This is the lower half of a greased gearbox in a blind drive, needed 100,000 times a year, with positions (x, y) in mm from the output axis and h up from its underside. It seats an 8 x 4 bush at (0, 0), h 1.1, a 5 x 3 bush at (-27.1, 5.8), h 2.1, a 2.97 gear pin at (-14.1, 5.6), h 2.8, and, on an axis along x at y -4.5, h 12.8, a motor (face at x -38.7, boss 6.45, two M3 holes 17 apart across) and its worm's 9 x 2.5 ball bearing from x -35, with up to 32 N of thrust either way; gears of tip radius 11, 6.8 and 9.9 turn on the three upright axes in that order. The lid meets it at h 7.8 with 2.2 screws at (-27, -14.3), (-34, 14.6), (15.1, 0), the housing from below with 2.2 screws at (-34.4, 4.4), (-26.5, -6.5), (9.2, 0), and both with pegs up to 3.6 across at (-1.5, 14.3), (-17, -13.6).

Everything here hangs on the distances between axes, so one moulding carries all the lower seats. PA6 with 30% glass is stiff enough, and one core forms both bush seats and the pin hole.

The motor's wall is 2 mm thick and its notch opens upward. Motor, worm and bearing can therefore be lowered in as one unit. The bearing drops into a pocket 2.6 mm long. Side notches 7.8 mm wide hold the outer ring's faces and clear the turning inner ring. The cradle is cored from below, which avoids a thick lump that would sink.

The outer walls are 1.4 mm thick, with 0.5 mm over the gear tips. Crush ribs, ten for the large bush and eight for the small one, take up scatter in the bores. The two peg holes go right through: the lid's pegs enter from above and the housing's from below, so both line up on the same holes. A slide forms the motor's face square to the axis.

CAD program (FreeCAD, mm):

```python
"""Gearcase. Here x is the brief's x plus 140, and z is its h plus 4.8; y and the way up are the same."""

import math
import FreeCAD as App
import Part
from FreeCAD import Vector

WIDTH = 40
AXIS_X = 140  # the output axis
DEPTH = 40
CORE_DRAFT = 0.6  # on this part's walls, bosses and ribs
PLAY = 0.2  # between mouldings that slide
LEAD_IN = 0.3
SEAT_PLAY, CRUSH_RIB = 0.1, 0.8  # press seats in mouldings: the bore's play and its ribs
BUSH_CRUSH = 0.1
IDLER_CRUSH = 0.04
WORM_WHEEL, FIRST_PINION = (25, 0.5, 0, 0.06), (14, 0.5, 0.3, 0.05)
COMPOUND_WHEEL, FINAL_PINION = (38, 0.5, -0.3, 0.08), (12, 0.8, 0.3, 0.06)
OUTPUT_WHEEL = (26, 0.8, -0.3, 0.08)
WORM_PITCH_D = 8
MOTOR_X, MOTOR_Y, MOTOR_Z, MOTOR_BOSS_H = 101.3, -4.5, 17.6, 2  # middle of the motor's face, and the bearing boss on each end
WORM_X = MOTOR_X + MOTOR_BOSS_H + 0.3
COMPOUND_Y, WHEEL_Y = 5.6, MOTOR_Y + (WORM_PITCH_D + WORM_WHEEL[0] * WORM_WHEEL[1]) / 2
FINAL_SPAN = (FINAL_PINION[0] + OUTPUT_WHEEL[0]) * OUTPUT_WHEEL[1] / 2
FIRST_SPAN = (FIRST_PINION[0] + COMPOUND_WHEEL[0]) * COMPOUND_WHEEL[1] / 2
COMPOUND_X = AXIS_X - math.sqrt(FINAL_SPAN**2 - COMPOUND_Y**2)
WHEEL_X = COMPOUND_X - math.sqrt(FIRST_SPAN**2 - (COMPOUND_Y - WHEEL_Y) ** 2)
IDLER_Z = 10.1
IDLER_HUB = 6
WORM_WHEEL_FACE = 4
IDLER_BUSH = (3, 5, 3)
PIN_Z = 7.6
PIN_SEAT = 3.02
BEARING = (4, 9, 2.5)
WORM_CLIP, WORM_CLIP_AT, CLIP_PLAY = (3.2, 7, 0.6), 0.75, 0.05
BEARING_X = WORM_X + WORM_CLIP_AT + WORM_CLIP[2] + CLIP_PLAY
BEARING_PLAY, BEARING_NOTCH, CRADLE_W, CRADLE_T = 0.05, 7.8, 11.1, 1.2
WHEEL_Z = MOTOR_Z - WORM_WHEEL_FACE / 2
PINION_FLOAT = 0.1
PINION_Z = IDLER_Z - 0.1
PINION_BUSH_Z = PINION_Z - PINION_FLOAT - IDLER_BUSH[2]
REAR_BUSH = (4, 8, 4)
REAR_BUSH_Z = 5.9
CASE_Z, SPLIT, CASE_TOP, CASE_WALL, TIP_ROOM = 4.8, 12.6, 24, 1.4, 0.5
MOTOR_WALL, HEAD_ROOM, WORM_ROOM = 2, 3, 5.9
CASE_SCREWS = ((113, -14.3), (106, 14.6), (155.1, 0))
CASE_PEGS = ((138.5, 14.3), (123, -13.6))
PEG_D = 3.6
MOUNT_SCREWS = ((105.6, 4.4), (113.5, -6.5), (149.2, 0))
MOUNT_BOSS = 4.8
LUG_D = 4.4
PEG_LUG_D = 6.2
LUG_R = 1
ROOM_R = 0.005  # the room's inward corners are all but sharp at the split
BUSH_WALL = 1.4
MOTOR_BOSS = 6.45
MOTOR_HOLES = 17
MOTOR_THREAD = 3
PILOT = 1.75


def lean(height, draft):
    """How far a drafted face moves over that height."""
    return abs(height) * math.tan(math.radians(draft))


def block(xs, ys, root, tip, draft=CORE_DRAFT):
    """A rib or pocket that narrows from its root to its tip."""
    wires = []
    for z, d in ((root, 0), (tip, lean(tip - root, draft))):
        x0, x1, y0, y1 = min(xs) + d, max(xs) - d, min(ys) + d, max(ys) - d
        wires.append(Part.makePolygon([Vector(x0, y0, z), Vector(x1, y0, z), Vector(x1, y1, z), Vector(x0, y1, z), Vector(x0, y0, z)]))
    return Part.makeLoft(wires, True, True)


def post(at, d, root, tip, draft=CORE_DRAFT):
    """A boss or hole that is d across at its tip and widens toward its root."""
    base, way = Vector(at[0], at[1], root), Vector(0, 0, tip - root)
    if draft:
        return Part.makeCone(d / 2 + lean(tip - root, draft), d / 2, abs(tip - root), base, way)
    return Part.makeCylinder(d / 2, abs(tip - root), base, way)


def hole(at, d, mouth, bottom, draft=CORE_DRAFT):
    """A hole with a lead-in at its mouth."""
    return [
        post(at, d, mouth, bottom, draft),
        post(at, d - 0.2, mouth, mouth + math.copysign(LEAD_IN + 0.1, bottom - mouth), 45),
    ]


def press_seat(body, at, d, mouth, bottom, ribs, crush=BUSH_CRUSH, lead=LEAD_IN):
    """A bore with play, whose round crush ribs take up the moulding's scatter."""
    body = body.cut(post(at, d + SEAT_PLAY, mouth, bottom, 0))
    radius = (d - crush + CRUSH_RIB) / 2
    rib_posts = []
    for angle in (2 * math.pi * k / ribs for k in range(ribs)):
        rib_posts.append(post((at[0] + radius * math.cos(angle), at[1] + radius * math.sin(angle)), CRUSH_RIB, bottom, mouth, 0))
    body = body.fuse(rib_posts).removeSplitter()
    return body.cut(post(at, d - crush - 0.1, mouth, mouth + math.copysign(lead + 0.1, bottom - mouth), 45))


def tip_radius(gear):
    teeth, module, shift, _ = gear
    return module * (teeth / 2 + 1 + shift)


def nook(a, b, r):
    """The round of radius r in the corner between circles a and b, on the right of the way from a to b."""
    dx, dy = b[0] - a[0], b[1] - a[1]
    span = math.hypot(dx, dy)
    ux, uy = dx / span, dy / span
    along = (span**2 + (a[2] + r) ** 2 - (b[2] + r) ** 2) / (2 * span)
    off = math.sqrt((a[2] + r) ** 2 - along**2)
    return (a[0] + along * ux + off * uy, a[1] + along * uy - off * ux, -r)


def outline(rounds, z):
    """A counterclockwise wire round (x, y, radius): hollow rounds are negative, sharp corners 0."""

    def point(item, angle):
        x, y, r = item
        return Vector(x + r * math.cos(angle), y + r * math.sin(angle), z)

    leaves, touches = [], []
    for i, a in enumerate(rounds):
        b = rounds[(i + 1) % len(rounds)]
        dx, dy = b[0] - a[0], b[1] - a[1]
        s = (a[2] - b[2]) / math.hypot(dx, dy)
        touch = abs(abs(s) - 1) < 1e-9
        if touch:
            s = math.copysign(1, s)
        leaves.append(math.atan2(dy, dx) - math.acos(s))
        touches.append(touch)

    edges = []
    for i, a in enumerate(rounds):
        b = rounds[(i + 1) % len(rounds)]
        arrive, leave = leaves[i - 1], leaves[i]
        if a[2]:
            if a[2] > 0:
                turn = (leave - arrive) % (2 * math.pi)
            else:
                turn = -((arrive - leave) % (2 * math.pi))
            edges.append(Part.Arc(point(a, arrive), point(a, arrive + turn / 2), point(a, leave)).toShape())
        if not touches[i]:
            edges.append(Part.LineSegment(point(a, leave), point(b, leave)).toShape())
    return Part.Wire(edges)


def case_plan(z, wall=0, lugs=False, start=MOTOR_X - 2, inset=0):
    """The room round the gears, the worm and the motor's screws; with a wall, the outside."""
    wall, start = wall - inset, start + inset
    r = (LUG_R if lugs else ROOM_R) + inset
    heads = MOTOR_X + MOTOR_WALL + HEAD_ROOM + wall
    bottom = MOTOR_Y - MOTOR_HOLES / 2 - HEAD_ROOM - wall
    below = MOTOR_Y - WORM_ROOM - wall - r
    top = WHEEL_Y + wall + 3
    wheel = (WHEEL_X, WHEEL_Y, tip_radius(WORM_WHEEL) + TIP_ROOM + wall)
    compound = (COMPOUND_X, COMPOUND_Y, tip_radius(COMPOUND_WHEEL) + TIP_ROOM + wall)
    output = (AXIS_X, 0, tip_radius(OUTPUT_WHEEL) + TIP_ROOM + wall)
    screws = [(x, y, LUG_D / 2 - inset) for x, y in CASE_SCREWS]
    pegs = [(x, y, PEG_LUG_D / 2 - inset) for x, y in CASE_PEGS]
    reach = output[2] + r

    rounds = [(start, bottom, 0), (heads, bottom, 0), (heads + r, below, -r)]
    if lugs:
        for lug in (screws[0], pegs[1]):
            side = lug[2] + r
            rounds += [(lug[0] - side, below, -r), lug, (lug[0] + side, below, -r)]
    rounds += [(AXIS_X - math.sqrt(reach**2 - below**2), below, -r), output]
    if lugs:
        side = screws[2][2] + r
        x = AXIS_X + math.sqrt(reach**2 - side**2)
        rounds += [(x, -side, -r), screws[2], (x, side, -r), output]
        x = pegs[0][0] + pegs[0][2] + r
        rounds += [(x, math.sqrt(reach**2 - (x - AXIS_X) ** 2), -r), pegs[0], nook(pegs[0], compound, r)]
    else:
        rounds.append(nook(output, compound, r))
    rounds += [compound, nook(compound, wheel, r), wheel]
    if lugs:
        lug = screws[1]
        rounds += [nook(wheel, lug, r), lug, (lug[0] - lug[2] - r, top + r, -r)]
    else:
        x = WHEEL_X - math.sqrt((wheel[2] + r) ** 2 - (top + r - WHEEL_Y) ** 2)
        rounds.append((x, top + r, -r))
    rounds.append((start, top, 0))
    return outline(rounds, z)


def case_room():
    bottom, start = CASE_Z + CASE_WALL, MOTOR_X + MOTOR_WALL
    return Part.makeLoft([
        case_plan(SPLIT, start=start),
        case_plan(bottom, start=start, inset=lean(SPLIT - bottom, CORE_DRAFT)),
    ], True, True)


def motor_screw_holes(reach):
    return [
        Part.makeCylinder(MOTOR_THREAD / 2 + 0.15, reach, Vector(MOTOR_X + MOTOR_WALL, MOTOR_Y + side * MOTOR_HOLES / 2, MOTOR_Z), Vector(-1, 0, 0))
        for side in (-1, 1)
    ]


def u_notch(xs, width, top, flare=LEAD_IN):
    """A saddle on the motor's axis, open upward."""
    x, r = xs[0], width / 2
    left, right = Vector(x, MOTOR_Y - r, MOTOR_Z), Vector(x, MOTOR_Y + r, MOTOR_Z)
    top_left, top_right = Vector(x, MOTOR_Y - r - flare, top), Vector(x, MOTOR_Y + r + flare, top)
    shape = Part.Wire([
        Part.Arc(left, Vector(x, MOTOR_Y, MOTOR_Z - r), right).toShape(),
        Part.LineSegment(right, top_right).toShape(),
        Part.LineSegment(top_right, top_left).toShape(),
        Part.LineSegment(top_left, left).toShape(),
    ])
    return Part.Face(shape).extrude(Vector(xs[1] - xs[0], 0, 0))


def cradle_hollow():
    """The bearing's cradle is cored out from below."""
    half, roof = CRADLE_W / 2 - CASE_WALL, MOTOR_Z - BEARING[1] / 2 - CASE_WALL
    return block((MOTOR_X + MOTOR_WALL, BEARING_X + BEARING[2]), (MOTOR_Y - half, MOTOR_Y + half), CASE_Z, roof)


floor, half, pocket_end = CASE_Z + CASE_WALL, MOTOR_HOLES / 2 + HEAD_ROOM + CASE_WALL, BEARING_X + BEARING[2] + BEARING_PLAY
cradle_top, bush_top = CASE_TOP - CASE_WALL - PLAY, PINION_BUSH_Z + IDLER_BUSH[2]

case = Part.makeLoft([
    case_plan(SPLIT, CASE_WALL, lugs=True),
    case_plan(CASE_Z, CASE_WALL, lugs=True, inset=lean(SPLIT - CASE_Z, CORE_DRAFT)),
], True, True)
case = case.cut(case_room())

# the wall that carries the motor, and the cradle that holds the worm's bearing by its outer ring
case = case.fuse([
    block((MOTOR_X - 1, MOTOR_X + MOTOR_WALL), (MOTOR_Y - half, MOTOR_Y + half), SPLIT, CASE_TOP),
    block((MOTOR_X, pocket_end + CRADLE_T), (MOTOR_Y - CRADLE_W / 2, MOTOR_Y + CRADLE_W / 2), floor, cradle_top),
]).removeSplitter()
case = case.cut(Part.makeBox(5, 2 * WIDTH, DEPTH, Vector(MOTOR_X - 5, -WIDTH, 0)))
case = case.cut(cradle_hollow())
case = case.cut(post((WHEEL_X, WHEEL_Y), 2 * (tip_radius(WORM_WHEEL) + LEAD_IN), cradle_top, WHEEL_Z - TIP_ROOM))
case = case.cut(u_notch((MOTOR_X, MOTOR_X + MOTOR_WALL), MOTOR_BOSS + 0.1, CASE_TOP))
case = case.cut(u_notch((MOTOR_X + MOTOR_WALL, pocket_end + CRADLE_T), BEARING_NOTCH, cradle_top, 0.1))
case = case.cut(u_notch((BEARING_X - BEARING_PLAY, pocket_end), BEARING[1] + BEARING_PLAY, cradle_top, 0.1))
case = case.cut(motor_screw_holes(MOTOR_WALL))

bosses = [
    post((WHEEL_X, WHEEL_Y), IDLER_BUSH[1] + 2 * BUSH_WALL, floor, bush_top - 0.1),
    post((COMPOUND_X, COMPOUND_Y), IDLER_HUB, floor, IDLER_Z - 0.1),
    post((AXIS_X, 0), REAR_BUSH[1] + 2 * CASE_WALL - 0.2, floor, REAR_BUSH_Z + REAR_BUSH[2] - 0.1),
]
for at in MOUNT_SCREWS:
    bosses.append(post(at, MOUNT_BOSS, floor, SPLIT - PLAY))
for (x, y), way in ((MOUNT_SCREWS[0], -1), (MOUNT_SCREWS[2], 1)):  # these two are tied to the wall
    bosses.append(block((x, x + way * (MOUNT_BOSS + CASE_WALL) / 2), (y - MOUNT_BOSS / 3, y + MOUNT_BOSS / 3), floor, SPLIT - PLAY))
case = case.fuse(bosses).removeSplitter()

case = press_seat(case, (WHEEL_X, WHEEL_Y), IDLER_BUSH[1], bush_top - 0.1, PINION_BUSH_Z, 8, IDLER_CRUSH)
case = press_seat(case, (AXIS_X, 0), REAR_BUSH[1], REAR_BUSH_Z + REAR_BUSH[2] - 0.1, REAR_BUSH_Z, 10)

holes = hole((COMPOUND_X, COMPOUND_Y), PIN_SEAT, IDLER_Z - 0.1, PIN_Z, 0)
for at in MOUNT_SCREWS:
    holes += hole(at, PILOT + 0.1, CASE_Z, SPLIT, 0)
for at in CASE_SCREWS:
    holes += hole(at, PILOT + 0.1, SPLIT, CASE_Z, 0)
for at in CASE_PEGS:
    holes += hole(at, PEG_D + 0.1, SPLIT, CASE_Z, 0)
case = case.cut(holes)

result = case.removeSplitter()
Part.show(result)
```
